This lid covers a robot cleaner's dust bin. Datum: floor under the robot's centre; y rearward, z up, mm.
- A fixed front panel continues the same round top: r 143.5, top z 79, underside z 76.5, rear edge y −68.5.
- The body below: ledge at z 70.5, raised deck at z 74 inside r 138.5 and behind y −50. Its rim, r 151, is hollowed at the rear for a fingertip.
- Hinge: 2 mm pins on the axis y −82.5, z 73.5, under the panel. Bearings stand 21.6 apart about x ±70; the deck has slots 17 wide there.
- It opens past upright and rests against the panel.
- A 6 × 3 magnet lies at (0, 125), its top at z 74.
- The bin's top, z 71.8, x ±62, y −22 to 62, must stay down. Its handle, x ±36, y 17 to 62, reaches z 76.2.
- Loads: 100 N shut; open, 9 N at the free edge, where the robot tips.
- Visible; 60,000 a year.

The hinge axis is hidden under a fixed panel, so two cranked arms reach forward beneath it and swing up through the seam. Their legs stop under the panel at 101°, and the lid's weight then holds it open.

The open lid's free edge is 226 mm from the axis. A 9 N push makes 2.0 N·m, or 1.0 per arm. An arm is 3.6 mm thick and 14.6 wide at its narrowest, so it bends at about 32 MPa, which ABS bears for a short push.

It is injection moulded in a polished cavity, with two side cores for the pin holes. The pins are pressed into the arms and turn in the body. The arms' flanks lean by 3°, as cavity and core shut there.

The skin is 2.5 mm thick. Ribs end 0.5 mm above the deck and carry a push on the top; two short ones stop 0.15 mm above the bin. A tab 28 mm wide stands 2.5 mm past the lid's round edge for a fingertip.

The part in build123d (millimetres):

```python
"""Lid."""

import math
from build123d import *

DRAFT, SHUT_OFF = 0.6, 3  # the second where cavity and core shut on each other
WALL = 2.5
PIN_TIGHT = 1.97
RADIUS, TOP = 160, 79
DECK = 70.5
PLATEAU = 74
DISC_R, DISC_EDGE = 143.5, 3.5
LID_UNDER = TOP - WALL
PANEL_EDGE, LID_EDGE = -68.5, -67.45
TAB_W, TAB_R = 28, 146  # the lid's finger tab
HINGE_X, HINGE_Y, HINGE_Z, HINGE_W, HINGE_T = 70, -82.5, 73.5, 16.5, 3.6  # the arms bear a push that tips the robot
HINGE_EYE = 2.6
EYE_LUG = 2.25
LID_OPEN = 101  # past centre
MAGNET_Y = 125
BIN_FRONT = -22
BIN_T = 1.8
BIN_COVER = 70


def sin(angle):
    return math.sin(math.radians(angle))


def cos(angle):
    return math.cos(math.radians(angle))


def lean(height, angle=DRAFT):
    return abs(height) * math.tan(math.radians(angle))


def shape(points, corner=0):
    """A closed outline. A point of four numbers is reached by an arc through its last two."""
    legs = zip(points, [*points[1:], points[0]])
    face = Face(Wire([Edge.make_three_point_arc(a[:2], b[2:], b[:2]) if len(b) == 4 else Edge.make_line(a[:2], b) for a, b in legs]))
    return face.fillet_2d(corner, face.vertices()) if corner else face


def rect(x0, x1, y0, y1, corner=0):
    return shape([(x0, y0), (x1, y0), (x1, y1), (x0, y1)], corner)


def plate(width, length, corner=0, at=(0, 0)):
    return rect(at[0] - width / 2, at[0] + width / 2, at[1] - length / 2, at[1] + length / 2, corner)


def bar(start, end, width):
    side = (Vector(end) - Vector(start)).normalized().rotate(Axis.Z, 90) * width / 2
    return shape([tuple(p)[:2] for p in (Vector(start) - side, Vector(end) - side, Vector(end) + side, Vector(start) + side)])


def both(*faces):
    return [*faces, *(face.mirror(Plane.YZ) for face in faces)]


def drafted(face, z0, z1, draft=DRAFT):
    """The face raised or sunk from z0, where it is widest, to z1."""
    face, rise = face if face.normal_at().Z > 0 else -face, (0, 0, abs(z1 - z0))
    solid = Solid.extrude_taper(face, rise, draft) if draft else Solid.extrude(face, rise)
    return Pos(0, 0, z0) * (solid if (solid.center().Z > 0) == (z1 > z0) else solid.mirror(Plane.XY))


def level_edges(solid, z):
    return solid.edges().filter_by(lambda edge: all(abs((edge @ t).Z - z) < 0.005 for t in (0, 0.4, 1)))


def blended(face, z0, z1, draft=DRAFT, end=0, root=0):
    """As drafted, with its edges at z1 rounded (end), and a fillet to the face that it stands on at z0 (root)."""
    solid = drafted(face, z0, z1, draft)
    if end:
        solid = solid.fillet(end, level_edges(solid, z1))
    if root:
        ground = drafted(plate(4 * RADIUS, 4 * RADIUS), z0, 2 * z0 - z1, 0)
        standing = solid + ground
        solid = standing.fillet(root, level_edges(standing, z0).filter_by(lambda edge: edge.length < 4 * RADIUS - 1)) - ground
    return solid


def pad(faces, z0, z1, draft=DRAFT, on=Plane.XY, mode=Mode.ADD, **radii):
    add([on.location * blended(face, z0, z1, draft, **radii) for face in (faces if isinstance(faces, list) else [faces])], mode=mode)


def pocket(faces, z0, z1, draft=DRAFT, on=Plane.XY, **radii):
    pad(faces, z0, z1, draft, on, Mode.SUBTRACT, **radii)


def posts(points, d, z0, z1, draft=DRAFT, on=Plane.XY, mode=Mode.ADD):
    high = abs(z1 - z0)
    feet = [Plane((*p, z0), z_dir=(0, 0, z1 - z0)) for p in points]
    add([on.location * (Solid.make_cone(d / 2, d / 2 - lean(high, draft), high, foot) if draft else Solid.make_cylinder(d / 2, high, foot)) for foot in feet], mode=mode)


def holes(points, d, z0, z1, draft=DRAFT, on=Plane.XY):
    posts(points, d, z0, z1, draft, on, Mode.SUBTRACT)


def turned(section, arc=180, at=(0, 0)):
    """A section of (r, z) points turned about an upright axis, arc degrees each way from the front."""
    return Pos(*at) * Rot(0, 0, -90 - arc) * Solid.revolve(Plane.XZ * shape(section), 2 * arc, Axis.Z)


def turn(section, arc=180, mode=Mode.ADD):
    add(turned(section, arc), mode=mode)


ALONG_X = Plane.YZ  # sketch in (y, z), depth x
DISC_INSIDE = [(DISC_R - 2.1, DECK), (DISC_R - 2.3, LID_UNDER - 1.2), (DISC_R - 3.5, LID_UNDER), (0, LID_UNDER)]


def top_disc():
    """The glossy disc from which lid and front panel are cut."""
    with BuildPart() as top:
        turn([(0, TOP), (DISC_R - DISC_EDGE, TOP), (DISC_R - 0.1, TOP - DISC_EDGE, DISC_R - 1.2, TOP - 1.2), (DISC_R, HINGE_Z), (DISC_R, DECK), *DISC_INSIDE])
    return top.part


def behind_seam(edge, way):
    """The lid's or the panel's side of the seam."""
    return ALONG_X.location * drafted(shape([(edge, 40), (edge, HINGE_Z), (edge + way * 0.1, TOP - 0.5), (edge + way * 0.7, TOP + 0.1), (way * 200, TOP + 0.1), (way * 200, 40)]), -200, 200, 0)


def arm_width():
    """The room between the left arm's flanks, which lean from its width at the pin."""
    plan = lambda grow, rear: rect(HINGE_X - HINGE_W / 2 - grow, HINGE_X + HINGE_W / 2 + grow, HINGE_Y - 6 - grow, rear)
    with BuildPart() as room:
        pad(plan(lean(LID_UNDER + 1 - HINGE_Z, SHUT_OFF), LID_EDGE + 6), LID_UNDER + 1, 50, SHUT_OFF)
        pocket(plan(1, HINGE_Y + 6), HINGE_Z, TOP, 0)
        pad(plan(0, HINGE_Y + 5), HINGE_Z, LID_UNDER + 1)
    return room.part


def lid_arms():
    """Cranked arms: they swing up through the seam, and their legs stop under the front panel."""
    inner, corner = LID_EDGE - HINGE_Y, (PANEL_EDGE + 0.05 - HINGE_Y, LID_UNDER - HINGE_Z)
    leg = math.degrees(math.atan2(corner[1], corner[0])) - LID_OPEN
    outer, reach = inner + HINGE_T, HINGE_W / 2 + EYE_LUG
    with BuildSketch() as crank:
        add(shape([(inner, 0), (inner * cos(leg), inner * sin(leg), inner * cos(-45), inner * sin(-45)), (outer * cos(leg), outer * sin(leg)),
                   (outer, 0, outer * cos(-45), outer * sin(-45)), (outer + 0.3, corner[1] + 1), (inner + 0.08, corner[1] + 1)]))
        add(Rot(0, 0, leg) * shape([(-2.4, 0), (-2.3, 0.4 - HINGE_T), (0, -HINGE_T), (outer - 2, -HINGE_T), (outer, 0, outer - 0.3, -1.6)]))
    with BuildPart() as eyes:
        posts([(HINGE_Y, HINGE_Z)], 2 * HINGE_EYE, HINGE_X - reach, HINGE_X + reach, 0, ALONG_X)
        add(arm_width(), mode=Mode.SUBTRACT)
    with BuildPart() as arms:
        pad(Pos(HINGE_Y, HINGE_Z) * crank.face(), HINGE_X - HINGE_W, HINGE_X + HINGE_W, 0, ALONG_X)
        add(arm_width(), mode=Mode.INTERSECT)
        add(eyes.part)
        holes([(HINGE_Y, HINGE_Z)], PIN_TIGHT, HINGE_X - reach, HINGE_X + reach, 0, ALONG_X)
        mirror(about=Plane.YZ)
    return arms.part


def tab_plan(grow=0):
    return rect(-TAB_W / 2 - grow, TAB_W / 2 + grow, DISC_R - 8 - grow, TAB_R + grow, 4 + grow)


with BuildPart() as lid:
    add(top_disc())
    add(behind_seam(LID_EDGE, 1), mode=Mode.INTERSECT)
    pad(tab_plan(), LID_UNDER + 0.01, TOP, 10)
    pocket(rect(2 - TAB_W / 2, TAB_W / 2 - 2, DISC_R - 5, DISC_R + 1), DECK, LID_UNDER + 0.01)  # a fingertip curls under the tab
    add(lid_arms())
    pad([*both(bar((88, -60), (88, 106), 1.4)), bar((-114, 76), (114, 76), 1.4), bar((-126, -44), (126, -44), 1.4)], LID_UNDER, PLATEAU + 0.5)
    pad(both(bar((52, BIN_FRONT + 3), (52, BIN_FRONT + 19), 1.4)), LID_UNDER, BIN_COVER + BIN_T + 0.15)  # keep the bin down on its gasket
    posts([(0, MAGNET_Y)], 8.8, LID_UNDER, PLATEAU + 0.2)
    holes([(0, MAGNET_Y)], 6.1, PLATEAU + 0.2, PLATEAU + 3.2, 0)

result = lid.part
```
